The sleeve joins a sea reel's crank to its drag and stops the crank turning backward. Heights run from the bridge face; mm.

- Turns on a 5.95 post, 20 high, with an 8.4 × 1 foot flange and a groove 3.6 in diameter, 2.2 wide, centred at 17. It must come off with hand tools.
- A dog at heights 0 to 2, nose radius 1, pivots 19.75 from the axis. Drop-back 45° at most.
- A drag washer bears on the sleeve at 2.5. Above it runs a gear, bore 11.08.
- Two washers at 6.1 to 12.7 turn with the sleeve; their 11.2 holes have flats 8.12 apart.
- An M11 × 1 star nut works between 25.4 and 29.7.
- The crank, 3 thick with a 7.1 square eye, seats at 29.7 under an M5 screw with a 7 shank.
- Clamping 850 N; drag 5.9 N m; 100 N on a 57 crank.
- Greased; 20,000 a year.

Everything hangs on one axis, so I turn the sleeve from C360 brass bar and mill its flats, square and ratchet.

- The ratchet is also the flange under the drag, so the 850 N closes between it and the star's thread. Ten teeth, 21 mm over tips and 16.6 at the roots, give 36° of drop-back. The dog sees about 5,900 / 9.5 = 620 N.
- The body is 11 mm, with flats 8 apart that drive the washers and leave 1 mm of wall over the 6 mm bore.
- The 7 mm square is 2.8 long, so the screw clamps the 3 mm crank onto the shoulder. Torsion there is 5,700 / (0.208 × 7³) = 80 MPa if solid, near 100 with the M5 hole.
- A 1.98 mm cross hole, 2.9 off the axis, takes a pressed 2 mm pin that runs in the post's groove. It goes right through, so the pin can be punched out.

CAD program (FreeCAD, mm):

```python
"""Gear sleeve."""

import FreeCAD as App
import Part
from FreeCAD import Vector
from math import cos, hypot, radians, sin

post_d = 6
post_h = 20
post_flange = 8.4
pin_y = 2.9
pin_z = 17
pin_hole = 1.98
sleeve_d = 11
sleeve_flats = 8
arm_square = 7
arm_corners = 9.6
sleeve_tap = 8
ratchet_d, ratchet_root, ratchet_teeth, ratchet_h, ratchet_land, dog_nose = 21, 16.6, 10, 2.5, 3, 1
gear_floor = 2
thrust_t = 0.8
friction_t = 0.8
keyed_t = 2
eared_t = 1
disc_h = 1.15
spacer_h = 11.1
star_t = 2.5
star_free = 1.1
gear_z = ratchet_h + thrust_t
stack_z = gear_z + gear_floor
spacer_z = stack_z + 3 * friction_t + 2 * keyed_t + eared_t + disc_h
star_z = spacer_z + spacer_h + disc_h
arm_z = star_z + star_t + star_free
arm_t = 3


def polar(r, angle, z):
    return Vector(r * cos(radians(angle)), r * sin(radians(angle)), z)


def rod(d, z0, z1):
    """A cylinder from z0 to z1 on the axis."""
    return Part.makeCylinder(d / 2, z1 - z0, Vector(0, 0, z0))


def block(x, y, z0, z1, cx=0):
    """A box from z0 to z1, centred on (cx, 0)."""
    return Part.makeBox(x, y, z1 - z0, Vector(cx - x / 2, -y / 2, z0))


def make_ratchet(z0, z1):
    step = 360 / ratchet_teeth
    points = [
        polar(d / 2, k * step + a, z0)
        for k in range(ratchet_teeth)
        for d, a in ((ratchet_d, -ratchet_land), (ratchet_d, 0), (ratchet_root, 0))
    ]
    middle = (ratchet_d + ratchet_root) / 4
    wheel = Part.Face(Part.makePolygon(points + points[:1])).extrude(Vector(0, 0, z1 - z0))
    # the upright edges at the tooth roots
    roots = [e for e in wheel.Edges if all(hypot(v.X, v.Y) < middle for v in e.Vertexes)]
    return wheel.makeFillet(dog_nose, roots)


sleeve_foot, sleeve_recess, sleeve_top = 0.1, 1.1, arm_z + arm_t - 0.2

r, tenon = sleeve_d / 2, arm_corners / 2
profile = [
    Vector(x, 0, z)
    for x, z in (
        (0, sleeve_foot), (r, sleeve_foot), (r, arm_z - 0.2), (r - 0.2, arm_z),
        (tenon, arm_z), (tenon, sleeve_top - 0.2), (tenon - 0.2, sleeve_top), (0, sleeve_top),
    )
]
sleeve = Part.Face(Part.makePolygon(profile + profile[:1])).revolve(
    Vector(0, 0, 0), Vector(0, 0, 1), 360
)
ratchet = make_ratchet(sleeve_foot, ratchet_h)
side_flats = [
    block(4, 14, stack_z, sleeve_top, side * (sleeve_flats + 4) / 2) for side in (-1, 1)
]
arm_flats = block(14, 14, arm_z, sleeve_top).cut(
    block(arm_square, arm_square, arm_z, sleeve_top)
)
# right through, tangent to the post's groove: the pin is punched out for cleaning
pin = Part.makeCylinder(
    pin_hole / 2, 2 * sleeve_d, Vector(-sleeve_d, pin_y, pin_z), Vector(1, 0, 0)
)

result = sleeve.fuse(ratchet)
for tool in (
    *side_flats,
    arm_flats,
    rod(post_flange + 0.6, 0, sleeve_recess),
    rod(post_d, 0, post_h + 1),
    rod(4.2, 0, sleeve_top),
    rod(5, sleeve_top - sleeve_tap, sleeve_top),
    pin,
):
    result = result.cut(tool)
result = result.removeSplitter()

Part.show(result)
```
